Body of a hanging insect-killing lantern; 100,000 a year. Heights are from the table, angles from the charging port.

- Grid at 700 V, 39 to 52 mm across, 23 to 82 mm up. Insects 5 mm thick get in; an 8 mm rod doesn't.
- Grid former, lowered in: 56.4 mm flange resting at 18.5, with a 4.4 mm keying slot at 0° outside radius 20.7; below, a 32 x 1.5 O-ring on a 32.3 mm groove, at 16.3.
- Dome: skirt 80.6 mm across down to 90; 85 mm flange resting at 100.
- Collar, 89 mm across, from 97: four 12 mm catches at 0/90/180/270°, 85.2 mm across, gripping at 98.3; tab 18 x 9 mm at 180°.
- End cover, 38 mm across, with two 6 mm wide ears, 40.8 mm across, that carry the handle's pegs from below; its seal presses at 4.3.
- Half-ring handle at 90 to 270°, radius 23 to 29.5, 1 to 9.8 up; 3.6 mm pegs 5.4 up, 4 mm behind the axis; swings 94°.
- USB plug 10.6 x 8.5 mm, 10 up; its flap's 3 mm stem, 23.3 up.

Rain, V-0, four slides at most.

The cage must be open to insects, closed to fingers, and still leave a mould with four slides. I mould it in ABS V-0. The inside widens upward, so one core leaves through the top; two slides form the windows and two the uprights.

The side bows from 50 mm across at the foot to 89 mm at the collar, with a 3 mm wall. Six slats of 3 mm divide each window into 5.9 mm slots, which keep the rod out as long as nobody forces the slats apart. Without bars that would take little: a slat of 4.4 x 3 mm would run free for about 100 mm, and as a beam fixed at both ends it would give 1 mm under 192 x 2300 MPa x 9.9 mm⁴ x 1 mm / (100 mm)³ = 4.4 N. Two neighbours that gave 1 mm each would let the rod, or a finger, through to the grid, so each window has two upright bars, 3 mm wide, 15 mm to either side of its middle, that join the slats to each other, the sill and the head. The slats reach 4.5 mm in, past the 3 mm wall, so the bars' backs run from the sill's inner edge along those of the slats to the head's; shallower bars would leave pockets under the slats that hold the core. They leave 35 mm free at most, and the same millimetre then takes about 100 N. The window slides form their fronts and sides, and the core their backs, which widen upward.

A well in the foot takes the former. Its bore is 34.65 mm at the O-ring, which leaves 1.18 mm for the 1.5 mm cord. A 4 mm rib enters the flange's slot and stops it turning.

Four beads on the rim stand 0.55 mm out, with 45° undersides that strip from the mould and let the collar be prised off. The handle's recess ends 0.8 mm in front of the axis, where the handle stops. The port is 12 x 9 mm at its narrowest, and four 2.4 mm drains empty the cage when it stands.

The model, in FreeCAD:

```python
"""Cage."""

import FreeCAD as App
import Part
from FreeCAD import Vector
from math import cos, hypot, radians, sin, sqrt, tan

DRAFT = 0.6
LEAN = tan(radians(DRAFT))
CAGE_R, BOW_R, BOW_Z = 44.4, 215, 89
KNEE_Z = BOW_Z - BOW_R * LEAN
WALL = 3
SEAM_Z = 97
SILL_Z, HEAD_Z = 23, 82.5
UPRIGHT_LOW, UPRIGHT_HIGH = 13, 14  # half widths at sill and head
BEVEL_DEEP, BEVEL_WIDE = 2.2, 3
SLATS, SLAT_H, SLAT_DEEP = 6, 3, 4.5
SLAT_PITCH = (HEAD_Z - SILL_Z + SLAT_H) / (SLATS + 1)
BAR_X, BAR_W, BAR_DEEP = 15, 3, 1.6  # upright bars that tie the slats, set back behind their rounded fronts
GROOVE_W, GROOVE_DEEP, GROOVE_FROM, GROOVE_Z = 18, 1.2, 1.5, 81.5
RECESS_X, RECESS_Z = 0.8, 10
RIM_Z, CATCH_Z, RIM_R, BEAD_R = 100, 98.3, 42.55, 43.1  # snap rim under the collar
CATCH_W, PLAY = 12, 0.2  # width of the four catches, and the play between mouldings
WELL_R, WELL_BORE, WELL_Z0, WELL_Z1 = 19, 17.2, 4.3, 18.5  # dry well for the switch board
FLOOR = 2
PORT_W, PORT_H, PORT_Z = 12, 9, 10  # takes the 10.6 x 8.5 body of a USB micro-B plug
STOP_X, STOP_W = 24.5, 4  # rib that keeps the former from turning
ANCHOR_Z, ANCHOR_D = 23.3, 3
TONGUE_W = 7
GATE_R, GATE_ANGLE, GATE_D = 22.5, 65, 4  # pad under the base that takes the sprue
COLLAR_R, COLLAR_Z = 44.5, 102.6
TAB_W, TAB_Z = 18, 88
PIVOT_X, PIVOT_Z = -4, 5.4
HANDLE_IN = 23
PEG_D = 3.6
PEG_Y = 18.6
BEARING_Y = 20.7
BEARING_WALL = 2.5
FOOT_Z = 20


def cage_r(z, depth=0):
    """The cage's radius at height z, depth under its skin."""
    bow = sqrt(BOW_R**2 - (BOW_Z - min(z, KNEE_Z)) ** 2) - BOW_R
    return CAGE_R + bow + max(z - KNEE_Z, 0) * LEAN - depth


SLAT_LEVELS = [SILL_Z + k * SLAT_PITCH - SLAT_H for k in range(1, SLATS + 1)]


def polygon(corners):
    """A flat face with these corners."""
    return Part.Face(Part.makePolygon([*corners, corners[0]]))


def polar(radius, angle):
    return Vector(radius * cos(radians(angle)), radius * sin(radians(angle)), 0)


def along_x(solid):
    """The solid's edges that run along x."""
    return [e for e in solid.Edges if e.BoundBox.XLength > 1]


def drafted(x, width, depth, z, height, draft=DRAFT):
    """A block standing at (x, 0, z), width by depth at its foot, that narrows upward."""
    inset = height * tan(radians(draft))
    x0, x1, y = x - width / 2, x + width / 2, depth / 2
    wedge = Part.makeWedge(x0, z, -y, inset - y, x0 + inset, x1, z + height, y, y - inset, x1 - inset)
    return wedge.rotated(Vector(0, 0, 0), Vector(1, 0, 0), 90)


def quartered(shape):
    """The shape and its mirror images in the other three quarters."""
    pair = [shape, shape.mirror(Vector(0, 0, 0), Vector(0, 1, 0))]
    return Part.makeCompound(pair + [s.mirror(Vector(0, 0, 0), Vector(1, 0, 0)) for s in pair])


def turned(*outline):
    """A body of revolution about the axis from its (r, z) outline."""
    section = polygon([Vector(r, 0, z) for r, z in outline])
    return section.revolve(Vector(0, 0, 0), Vector(0, 0, 1), 360)


def barrel(depth, z0=-1, z1=COLLAR_Z):
    """The cage's outer shape, depth under its skin."""
    low, middle, knee, high = [Vector(cage_r(z, depth), 0, z) for z in (z0, KNEE_Z / 2, KNEE_Z, z1)]
    bow = Part.Arc(low, middle, knee).toShape()
    rest = Part.makePolygon([knee, high, Vector(0, 0, z1), Vector(0, 0, z0), low])
    section = Part.Face(Part.Wire([bow] + rest.Edges))
    return section.revolve(Vector(0, 0, 0), Vector(0, 0, 1), 360)


def windows():
    corners = [(UPRIGHT_LOW, SILL_Z), (60, SILL_Z), (60, HEAD_Z), (UPRIGHT_HIGH, HEAD_Z)]
    window = polygon([Vector(-60, y, z) for y, z in corners]).extrude(Vector(120, 0, 0))
    window = window.makeFillet(1.5, [e for e in along_x(window) if e.CenterOfMass.y < 20])
    return Part.makeCompound([window, window.mirror(Vector(0, 0, 0), Vector(0, 1, 0))])


def tab(play):
    """The collar's tab, drawn out along -x."""
    half = TAB_W / 2 + play
    side = [(half - 1, TAB_Z), (half, SEAM_Z), (half + 5, SEAM_Z), (half + 5, SEAM_Z + 1)]
    outline = side + [(-y, z) for y, z in reversed(side)]
    solid = polygon([Vector(0, y, z) for y, z in outline]).extrude(Vector(-60, 0, 0))
    solid = solid.makeFillet(3, [e for e in along_x(solid) if abs(e.CenterOfMass.y) < half + 1])
    return solid.translated(Vector(0, 0, -play))


def catches(*outline):
    """Four short lengths of a ring with this (r, z) outline, sloped both ways so that collar and rim bend past each other."""
    along = Part.makeBox(2 * COLLAR_R, CATCH_W, COLLAR_Z, Vector(-COLLAR_R, -CATCH_W / 2, 0))
    across = Part.makeBox(CATCH_W, 2 * COLLAR_R, COLLAR_Z, Vector(-CATCH_W / 2, -COLLAR_R, 0))
    # the ring's seam lies between two catches
    ring = turned(*outline).rotated(Vector(0, 0, 0), Vector(0, 0, 1), 45)
    return ring.common(along.fuse(across))


def slats():
    rings = []
    for z in SLAT_LEVELS:
        top = z + SLAT_H
        ring = turned(
            (cage_r(z, SLAT_DEEP), z),
            (cage_r(z, 0.1), z + 0.2),
            (cage_r(top, 0.3), top - 0.2),
            (cage_r(z, SLAT_DEEP - 0.1), top),
        )
        front = [e for e in ring.Edges if e.isClosed() and e.Curve.Radius > cage_r(z, 1)]
        rings.append(ring.makeFillet(0.9, front))
    return Part.makeCompound(rings).cut(barrel(WALL - 0.4).cut(windows()))


def bars():
    """Two upright bars in each window tie the slats to each other, the sill and the head."""
    low, high = SILL_Z - BEVEL_WIDE, HEAD_Z + BEVEL_WIDE
    # the backs reach just past the slats' and widen upward, so that nothing holds the core
    back = [(low, WALL - 0.5), *[(z, SLAT_DEEP + 0.1) for z in SLAT_LEVELS], (high, WALL - 0.5)]
    front = [(z, BAR_DEEP) for z in (high, *[z + SLAT_H / 2 for z in reversed(SLAT_LEVELS)], low)]
    ring = turned(*[(cage_r(z, depth), z) for z, depth in back + front])
    near, far = BAR_W / 2 + 10 * LEAN, BAR_W / 2 - 10 * LEAN  # draft for the windows' slides
    corners = [(BAR_X - near, 25), (BAR_X + near, 25), (BAR_X + far, 45), (BAR_X - far, 45)]
    bar = polygon([Vector(x, y, 0) for x, y in corners]).extrude(Vector(0, 0, COLLAR_Z))
    return quartered(bar.common(ring))


def edge_breaks():
    """Between the slats the uprights' sharp inner edges are broken."""
    breaks = []
    for top in [*SLAT_LEVELS, HEAD_Z]:
        ends = []
        for z in (max(top + SLAT_H - SLAT_PITCH + 0.2, SILL_Z + 1.5), min(top - 0.2, HEAD_Z - 1.5)):
            y = UPRIGHT_LOW + (UPRIGHT_HIGH - UPRIGHT_LOW) * (z - SILL_Z) / (HEAD_Z - SILL_Z)
            x = sqrt(cage_r(z, WALL) ** 2 - y**2)
            ends.append(Vector(x, y, z))
        low, high = ends
        corners = [low + Vector(dx, dy, 0) for dx, dy in ((0.5, 0.1), (-0.5, 0.1), (-0.1, -0.5))]
        breaks.append(polygon(corners).extrude(high - low))
    return quartered(Part.makeCompound(breaks))


def cage_room():
    """The inside of the cage, round the well."""
    floor = WELL_Z0 + FLOOR
    corners = [(9.5, 0), (7, GROOVE_Z - 1.5), (-7, GROOVE_Z - 1.5), (-9.5, 0)]
    ridges = polygon([Vector(-60, y, z) for y, z in corners]).extrude(Vector(120, 0, 0))
    ridges = ridges.makeFillet(6, [e for e in along_x(ridges) if e.CenterOfMass.z > 1])
    ridges = ridges.cut(barrel(WALL + 1))
    # step over the handle
    step = drafted(RECESS_X + FLOOR - 25, 50, 90, 0, RECESS_Z + FLOOR, 1)
    # roof of the port
    roof = drafted(25, 50, PORT_W + 2 * FLOOR, 0, PORT_Z + PORT_H / 2 + FLOOR, 1)
    spread = 2 * (FOOT_Z - PORT_Z) * LEAN
    stop = drafted(STOP_X + 5, 10 + spread, STOP_W + spread, PORT_Z, FOOT_Z - PORT_Z)
    return (
        barrel(WALL, floor)
        .cut(ridges)
        .cut(turned((0, 0), (WELL_R + 0.3, 0), (WELL_R + 0.1, WELL_Z1), (0, WELL_Z1)))
        .cut(step)
        .cut(roof)
        .cut(stop)
    )


def well_bore():  # with a lead-in for the O-ring
    mouth = WELL_BORE + (WELL_Z1 - WELL_Z0) * LEAN
    return turned((0, WELL_Z0), (WELL_BORE, WELL_Z0), (mouth, WELL_Z1 - 0.8), (mouth + 0.4, WELL_Z1), (0, WELL_Z1))


def handle_recess():
    slot = (PEG_D + PLAY) / 2
    recess = drafted(RECESS_X - 25, 50, 90, 0, RECESS_Z)
    # room for the end cover
    inset = WELL_Z0 * LEAN
    gate = Part.makeCone(GATE_D / 2, GATE_D / 2 + inset, WELL_Z0, polar(GATE_R, GATE_ANGLE))
    recess = recess.fuse(Part.makeCone(HANDLE_IN, HANDLE_IN - inset, WELL_Z0).cut(gate))
    # a fingernail gets behind the port plug's tongue here
    wide = (TONGUE_W + 2.5) / 2
    sections = []
    for z, d in ((0, 0), (WELL_Z0, inset)):
        x0, x1 = HANDLE_IN - 4 + d, HANDLE_IN + 4 - d
        y0, y1 = [wide - (HANDLE_IN + 4 - x) / tan(radians(84)) - d / sin(radians(84)) for x in (x0, x1)]
        corners = [(x0, -y0), (x1, -y1), (x1, y1), (x0, y0)]
        sections.append(polygon([Vector(x, y, z) for x, y in corners]).OuterWire)
    recess = recess.fuse(Part.makeLoft(sections, True, True))
    # the well and the pegs' bearings stay
    spread = RECESS_Z * LEAN
    top = WELL_Z0 + RECESS_Z
    well = turned((0, WELL_Z0), (WELL_R, WELL_Z0), (WELL_R + spread, top), (0, top))
    bearings = drafted(PIVOT_X - slot - BEARING_WALL + 6, 12, 2 * BEARING_Y, WELL_Z0, RECESS_Z, -DRAFT)
    stays = well.fuse(bearings).removeSplitter()
    left, right = Vector(-slot, 0, 0), Vector(slot, 0, 0)
    sides = Part.makePolygon([left, Vector(-slot - 0.1, 0, -4), Vector(slot + 0.1, 0, -4), right])
    end = Part.Arc(right, Vector(0, 0, slot), left).toShape()
    outline = Part.Face(Part.Wire(sides.Edges + [end]))
    for side in (1, -1):
        # rubber on the end cover holds the peg up against the slot's end
        peg_slot = outline.extrude(Vector(0, side * 4, 0))
        stays = stays.cut(peg_slot.translated(Vector(PIVOT_X, side * (PEG_Y - PLAY), PIVOT_Z - PLAY / 2)))
    return recess.cut(stays).removeSplitter()


def on_skin(edge, side):
    """Whether the edge is part of a window's outline on the cage's skin, on this side (1 or -1) of the cage."""
    p = edge.valueAt((edge.FirstParameter + edge.LastParameter) / 2)
    if p.y * side < UPRIGHT_LOW - 1 or not SILL_Z - 0.1 < p.z < HEAD_Z + 0.1:
        return False
    return abs(hypot(p.x, p.y) - cage_r(p.z)) < 0.01


def port_outline(x, flare):
    """The port's rounded outline at x, wider by flare all round."""
    width, height = PORT_W + 2 * flare, PORT_H + 2 * flare
    block = Part.makeBox(10, width, height, Vector(x, -width / 2, PORT_Z - height / 2))
    block = block.makeFillet(1.5 + flare, along_x(block))
    return min(block.Faces, key=lambda f: f.CenterOfMass.x).OuterWire


grooves = Part.makeBox(120, GROOVE_W, GROOVE_Z - GROOVE_FROM, Vector(-60, -GROOVE_W / 2, GROOVE_FROM))
grooves = grooves.makeFillet(6, along_x(grooves)).cut(barrel(GROOVE_DEEP))

body = barrel(0, 0, SEAM_Z)
body = body.makeFillet(1, [e for e in body.Edges if e.BoundBox.ZMax < 0.1])
body = (
    body.fuse(turned((0, SEAM_Z), (RIM_R, SEAM_Z), (RIM_R, RIM_Z), (0, RIM_Z)))
    .fuse(catches((RIM_R - 0.5, CATCH_Z), (RIM_R, CATCH_Z), (BEAD_R, CATCH_Z + 0.55), (BEAD_R, CATCH_Z + 0.8), (RIM_R, RIM_Z), (RIM_R - 0.5, RIM_Z)))
    .cut(cage_room())
    .cut(windows())
)

# a chamfer's first length lies on the first face of its edge: the bowed skin or the window's side
for side in (1, -1):
    skin = [e for e in body.Edges if on_skin(e, side)]
    first = next(f for f in body.Faces if any(skin[0].isSame(e) for e in f.Edges))
    if isinstance(first.Surface, (Part.Plane, Part.Cylinder)):
        body = body.makeChamfer(BEVEL_DEEP, BEVEL_WIDE, skin)
    else:
        body = body.makeChamfer(BEVEL_WIDE, BEVEL_DEEP, skin)

# charging port
flare = 18 * LEAN
port = Part.makeLoft([port_outline(WELL_BORE - 2, 0), port_outline(WELL_BORE + 16, flare)], True, True)
anchor = Part.makeCylinder(ANCHOR_D / 2, 8, Vector(cage_r(ANCHOR_Z, 2) - 4, 0, ANCHOR_Z), Vector(1, 0, 0))
drains = Part.makeCompound(
    [Part.makeCylinder(1.2, RECESS_Z + FLOOR + 1, polar(WELL_R + 2.4, angle)) for angle in (45, 135, 225, 315)]
)

cage = (
    body.fuse(slats())
    .fuse(bars())
    .cut(edge_breaks())
    .cut(grooves)
    .cut(tab(PLAY).cut(turned((0, 0), (BEAD_R, 0), (BEAD_R, RIM_Z), (0, RIM_Z))))
    .cut(handle_recess())
    .cut(well_bore())
    .cut(port)
    .cut(anchor)
    .cut(drains)
)

result = cage.removeSplitter()
Part.show(result)
```
